- Closes the end of a tube that slides inside a cloth sleeve, so that the sawn edge cannot chafe the cloth.
- Tube outside: 30 × 12 mm with R1.5 corners, and a flute 5 mm wide and 1.5 mm deep along the middle of each narrow face. Bore: 23.4 × 8.4 mm with R1 corners, as extruded, so its size varies a little.
- Each end may add 2 mm to the tube's length.
- Pushed in by hand at the bench, with no glue; it must stay in while the cloth drags over it.
- Outdoors, four per chair: 20,000 a year.

A soft part can absorb the bore's variation, so the plug is injection moulded in TPE.

The cap copies the tube's 30 × 12 mm outline, 2 mm thick, with its upper edge rounded to R0.5 for the cloth. Below it, a hollow skirt 10 mm long with a 1.5 mm wall stands 0.2 mm clear of the bore on each side, so the skirt itself never jams.

Six ribs do the gripping: two on each wide face and one on each end. At the cap they are squeezed by 0.5 mm. A 3° taper fades that squeeze almost to nothing near the tip, so the plug starts easily under a thumb and tightens as it goes home. The ribs run along the direction of draw, so the tool needs no slides.

The model, in CadQuery:

```python
"""Plug."""

import cadquery as cq

EDGE_R = 0.5
BAR_W, BAR_T, BAR_R = 30, 12, 1.5
SKIN = 1.8  # the tube's wall, on its wide faces and behind its flutes
FLUTE_D = 1.5  # depth of the flute in each narrow face of the tube
CAP, PLUG_L, PLUG_WALL, PLUG_RIB, PLUG_PITCH = 2, 10, 1.5, 2.4, 12  # a ribbed plug in each end of the tube
PLUG_PLAY, PLUG_GRIP = 0.2, 0.5  # on each side the skirt is clear and its ribs are squeezed
CORE_W, CORE_T = BAR_W - 2 * (SKIN + FLUTE_D), BAR_T - 2 * SKIN


def rounded_rect(width, height, radius):
    return cq.Sketch().rect(width, height).vertices().fillet(radius)


wide, thick = CORE_W - 2 * PLUG_PLAY, CORE_T - 2 * PLUG_PLAY
cap = (
    cq.Workplane("XY")
    .placeSketch(rounded_rect(BAR_W, BAR_T, BAR_R))
    .extrude(CAP, taper=3)
    .faces(">Z")
    .edges()
    .fillet(EDGE_R)
)
skirt = cq.Workplane("XY").placeSketch(rounded_rect(wide, thick, 1.2)).extrude(-PLUG_L, taper=1)

# crush ribs in the line of draw, which fade toward the tip
proud = 2 * PLUG_GRIP - PLUG_RIB
ribs = (
    cq.Workplane("XY")
    .rarray(PLUG_PITCH, CORE_T + proud, 2, 2)
    .circle(PLUG_RIB / 2)
    .rarray(CORE_W + proud, 1, 2, 1)
    .circle(PLUG_RIB / 2)
    .extrude(1 - PLUG_L, taper=3)
)

inner_w, inner_t = wide - 2 * PLUG_WALL, thick - 2 * PLUG_WALL
pocket = (
    cq.Workplane("XY", origin=(0, 0, -PLUG_L))
    .placeSketch(rounded_rect(inner_w, inner_t, 1))
    .extrude(PLUG_L, taper=1)
)

plug = cap.union(skirt).union(ribs).cut(pocket)
plug = plug.edges(
    cq.selectors.BoxSelector((-inner_w / 2, -inner_t / 2, -0.1), (inner_w / 2, inner_t / 2, 0.1))
).fillet(EDGE_R)

result = plug
```
